Once a coil is in its slot, something has to close the mouth, hold the wires back from the rotor and insulate them from the tooth tips. That is this part; 12 a motor make 60,000 a year.

From the motor's axis: the rotor's surface is at 13.0, the stator's bore at 13.5. The mouth is 1.8 wide and opens into the slot at 14.4. There the slot's flanks open at 15 degrees each side, set by parallel teeth 3.4 wide. A film 0.25 thick already lines them, but stops at 14.7. The core is 68 long, and the lining stands out by 2.5 at each end.

The wires are 0.45 thick and springy. The bus is 320 V, the winding may reach 140 °C, and the part is drawn in together with the coil. Varnish follows.

A flat strip would cover the mouth but leave a gap at both edges, where the lining stops short of the tooth tips. I use a U instead: an arch under the tips, with legs that run down inside the lining.

The legs end at radius 17.1, 2.4 below the lining's edge. Current creeping from a wire to the steel must first go round the leg and back up that lap.

The arch has a radius of 2.3. Its top stands at 14.25, just inside the mouth, so the tips hold it from both sides. It stays 0.75 outside the bore and cannot touch the rotor.

The film is 0.25 polyester (PET) of a class F grade, die-cut as a rectangle and bent hot. Thin film leaves the slot to the copper, and the arch stiffens it for drawing in. At 73 long it ends level with the lining.

The part in OpenSCAD (millimetres):

```openscad
// Slot wedge.

$fn = 96;
eps = 0.01;

SHEET_T = 0.5;
SHEETS = 136;                   // a sheet more or less holds the stack's length within 0.25
STACK_L = SHEETS * SHEET_T;
SLOTS = 12;
SLOT_PITCH = 360 / SLOTS;
TOOTH_W = 3.4;
SLOT_TOP = 14.4;
SLOT_TOP_R = 0.3;
FILM_T = 0.25;                  // polyester film; it stands out of the stack by the cuff
CUFF = 2.5;
LINER_TOP = SLOT_TOP + SLOT_TOP_R;
WEDGE_LAP = 2.4;                // the wedge is a U that reaches this far down inside the liner's legs: 3 of creepage from wire to iron
WEDGE_TOP = SLOT_TOP - 0.15;    // its arch stands in the slot's mouth, under both tooth tips
WEDGE_END = LINER_TOP + WEDGE_LAP;
FLANK = SLOT_PITCH / 2;
WEDGE_R = (WEDGE_TOP * sin(FLANK) - TOOTH_W / 2 - FILM_T) / (1 - sin(FLANK));   // the arch meets both legs of the liner

// A point on the upper flank of a slot that lies along +X between parallel teeth.
function flank_point(x, inset = 0) =
    [x, x * tan(FLANK) - (TOOTH_W / 2 + inset) / cos(FLANK)];

// What the wedge encloses: from its arch, along the inside of the liner, to the ends of its legs.
module wedge_shape(inset = 0, end = WEDGE_END) {
    r = WEDGE_R - inset;
    p = flank_point(end, FILM_T + inset);
    sweep = 180 - 2 * FLANK;
    steps = 2 * ceil($fn * sweep / 720);
    arch = [for (i = [0 : steps])
        let (a = 90 + FLANK + sweep * i / steps)
        [WEDGE_TOP + WEDGE_R + r * cos(a), r * sin(a)]];
    polygon(concat(arch, [[p[0], -p[1]], p]));
}

linear_extrude(height = STACK_L + 2 * CUFF)
    difference() {
        wedge_shape();
        wedge_shape(FILM_T, WEDGE_END + eps);
    }
```
